- Rear half of a tilting camera's shell, under the nose of a small drone.
- Datum: the tilt axis; x to the right, y forward, z up.
- The front half meets it at y 0: outline 23.6 x 19.2 mm, corner radius 4.8, with 1.1 mm screw holes at (x 6, z 6.4) and (-6, -6.4).
- It carries the tilt servo: x -4.6 to 10.3, y -9.5 to 3.1, z ±3.1. The 3 mm output leaves on the right along the axis, and a 4 mm trunnion enters on the left. Peak torque is 20 N mm.
- A 1.6 mm camera cable and three 0.45 mm servo leads, with plugs already on, leave at the bottom between x 1 and 6.5.
- The shell turns 90 degrees, front downward. The underside of the nose lies 13.5 mm above the axis.
- Sun and dry weather; 50,000 a year.

The shell has to turn under a nose only 13.5 mm above its axis. I cut the back to a 12.2 mm radius about that axis, which leaves at least 1.3 mm at every tilt. It is moulded in ASA with 1.1 mm walls and is 11 mm deep.

Ribs above and below the servo take its torque, one at its left end sets its place along the axis, and a pad behind sets its depth. The clearances open with the ribs' draft, from 0.04 mm at the servo's back to 0.10 mm at the ribs' tips, and alone would let the output stray by over 0.2 mm. So the output must be held on the axis while the glue sets; the glue fills the gaps and keeps the servo in.

The two axle holes are split by the rim, 3.8 mm for the output and 4.2 mm for the trunnion, and each half forms half of them without a slide. The lead notch is open at the rim too, because the plugs would not pass through a closed hole. Screws go in from behind through two 3.2 mm wells, and their heads seat 1.1 mm from the rim, so short screws do.

The model, in CadQuery:

```python
"""Camera back."""

import math
import cadquery as cq

WALL = 1.1
DRAFT = 0.6
LEAN = math.tan(math.radians(DRAFT))
CORNER_R = 0.6
HEAD_SEAT_R = 0.2  # round the floor of a screw's well
SIDES = (1, -1)
CAMERA_W = 23.6
CAMERA_H = 19.2
CAMERA_R = 4.8
CAMERA_BACK = 11
CAMERA_SCREWS = [(6, 6.4), (-6, -6.4)]
SERVO_X = (-4.6, 10.3)
SERVO_BACK = -9.5
SERVO_W = 6.2
SPLINE_D = 3
TRUNNION_D = 4


def camera_plan(inset):
    return (
        cq.Sketch()
        .rect(CAMERA_W - 2 * inset, CAMERA_H - 2 * inset)
        .vertices()
        .fillet(CAMERA_R - inset)
    )


def axle_holes():
    """For the servo's spline on the right, and the trunnion on the left."""
    spline = cq.Workplane("YZ", origin=(10, 0, 0)).circle((SPLINE_D + 0.8) / 2).extrude(4)
    trunnion = cq.Workplane("YZ", origin=(-14, 0, 0)).circle((TRUNNION_D + 0.2) / 2).extrude(4)
    return spline.union(trunnion)


def camera_back_body(wall=0.0):
    """Its back is rounded about the tilt axis, so that it turns under the nose."""
    rim = camera_plan(wall)
    back = camera_plan(wall + CAMERA_BACK * LEAN)
    sides = (
        cq.Workplane("XZ", origin=(0, wall, 0))
        .placeSketch(rim, back.moved(cq.Location(cq.Vector(0, 0, CAMERA_BACK))))
        .loft(ruled=True)
    )
    turn = cq.Workplane("YZ", origin=(-20, 0, 0)).circle(CAMERA_BACK + 1.2 - wall).extrude(40)
    return sides.intersect(turn)


def camera_lead_notch():
    """Open at the rim, so that the leads are laid in with their plugs on."""
    width, height = 6, CAMERA_H / 2 + 2.4
    return (
        cq.Workplane("XZ", origin=(3.8, 0.1, -CAMERA_H + height / 2))
        .rect(width, height)
        .workplane(offset=3.1)
        .rect(width - 0.1, height - 0.1)
        .workplane(offset=1)
        .rect(width - 1.4, height - 1.4)
        .loft(ruled=True)
    )


def make_camera_back():
    x0 = SERVO_X[0]
    screws = [(z, x) for x, z in CAMERA_SCREWS]  # in the axes of the ZX plane

    room = (
        camera_back_body(WALL)
        .edges()
        .filter(lambda e: e.Center().y < -5)
        .fillet(CORNER_R)
    )
    shell = camera_back_body().cut(room)

    # The servo's seat and two screw wells
    floor = cq.Workplane("ZX", origin=(0, -CAMERA_BACK, 0))
    stop = floor.pushPoints([(0, x0 - 0.6)]).rect(4, 1.1).extrude(4.4, taper=DRAFT)
    ribs = (
        floor.pushPoints([(s * (SERVO_W / 2 + 0.61), 1.5) for s in SIDES])
        .rect(1.18, 3)
        .extrude(8, taper=DRAFT)
    )
    pad = floor.pushPoints([(0, 3.5)]).rect(2, 9).extrude(SERVO_BACK + CAMERA_BACK)
    bosses = floor.pushPoints(screws).circle(5.2 / 2).extrude(CAMERA_BACK, taper=DRAFT)
    inside = stop.union(ribs).union(pad).union(bosses)
    shell = shell.union(inside.intersect(camera_back_body(WALL / 2)))

    wells = (
        cq.Workplane("ZX", origin=(0, -12, 0))
        .pushPoints(screws)
        .circle(3.2 / 2)
        .extrude(12 - WALL, taper=DRAFT)
        .faces(">Y")
        .edges()
        .fillet(HEAD_SEAT_R)
    )
    holes = cq.Workplane("ZX", origin=(0, -2, 0)).pushPoints(screws).circle(1.6 / 2).extrude(3)
    return shell.cut(axle_holes()).cut(camera_lead_notch()).cut(wells).cut(holes)


result = make_camera_back()
```
